Insulation is needed between the coils and the iron in the six winding slots of a stepper motor.
- Slot, measured from the motor's axis: flat front wall at 36.5 mm, floor at radius 45.7, side walls along two 22 mm wide poles that stand at ±30°, corners R1.3.
- The slot's mouth, 4.2 mm wide in the front wall, must stay open for the winding needle. A flat wedge 14.6 mm wide closes it afterwards from inside.
- The stack is 105 mm long. End insulators surround the slot at both ends, and wire passes over their pads, 3.7 mm high.
- 325 V bus, class F, up to 120 °C.
- It goes in endwise before winding; varnish fixes it later.
- 30,000 a year.

Every tenth of a millimetre here is lost to copper, so the liner is a thin sheet: 0.25 mm class F polyester laminate, cut on a steel-rule die and folded hot to the slot's shape.

One piece lines the floor, both flanks and the front wall, so there is no seam where wire could touch iron. It ends in two lips that stop at the 4.2 mm mouth. The wedge laps each lip by (14.6 − 4.2) / 2 = 5.2 mm, which closes the path from the copper to the pole edges.

At 111 mm it stands 3 mm out of each end of the stack. That gives at least 3 mm of creepage, yet stays 0.7 mm below the end insulators, so the wire doesn't press on its edge. It is formed with 0.02 mm of play to the iron and slides in endwise.

CAD program (CadQuery, mm):

```python
"""Slot liner. In the slot on +x; z = 0 is the stack's middle."""

import math
import cadquery as cq

STACK_L = 105
POLES, POLE_W = 6, 22  # a winding slot lies on +x
POLE_PITCH = 360 / POLES
SHOE_X, YOKE_R, YOKE_ARC = 36.5, 45.7, 24  # the flat backs of the pole shoes, and the slot's floor
SLOT_CORNER_R, SLOT_MOUTH = 1.3, 4.2
LINER_T, LINER_PLAY, LINER_OUT = 0.25, 0.02, 3  # it stands out at both ends of the stack
LINER_L = STACK_L + 2 * LINER_OUT
LINER_INSET = LINER_PLAY + LINER_T


def slot_corners(inset=0):
    """Of the winding slot on +x: at the shoe and at the yoke on one side, where the floor's tangents meet, and back."""
    slope, half = math.radians(POLE_PITCH / 2), math.radians(YOKE_ARC / 2)
    apex, floor = (POLE_W / 2 + inset) / math.sin(slope), (YOKE_R - inset) / math.cos(half)
    shoe = (SHOE_X + inset, (SHOE_X + inset - apex) * math.tan(slope))
    wide = (floor - apex) / (1 / math.tan(slope) + math.tan(half))
    yoke = (floor - wide * math.tan(half), wide)
    return [(shoe[0], -shoe[1]), (yoke[0], -yoke[1]), (floor, 0), yoke, shoe]


def slot_outline(inset=0):
    """The winding slot on +x, between two poles."""
    corners = slot_corners(inset)
    return (
        cq.Sketch()
        .polygon([*corners, corners[0]])
        .vertices(">X")
        .fillet(YOKE_R - inset)
        .reset()
        .vertices("<X or <Y or >Y")
        .fillet(SLOT_CORNER_R - inset)
        .reset()
    )


base = cq.Workplane("XY").workplane(offset=-LINER_L / 2)
inside = base.placeSketch(slot_outline(LINER_INSET)).extrude(LINER_L)
mouth = cq.Workplane("XY").box(SLOT_MOUTH, SLOT_MOUTH, LINER_L).translate((SHOE_X, 0, 0))

liner = base.placeSketch(slot_outline(LINER_PLAY)).extrude(LINER_L).cut(inside).cut(mouth)

result = liner
```
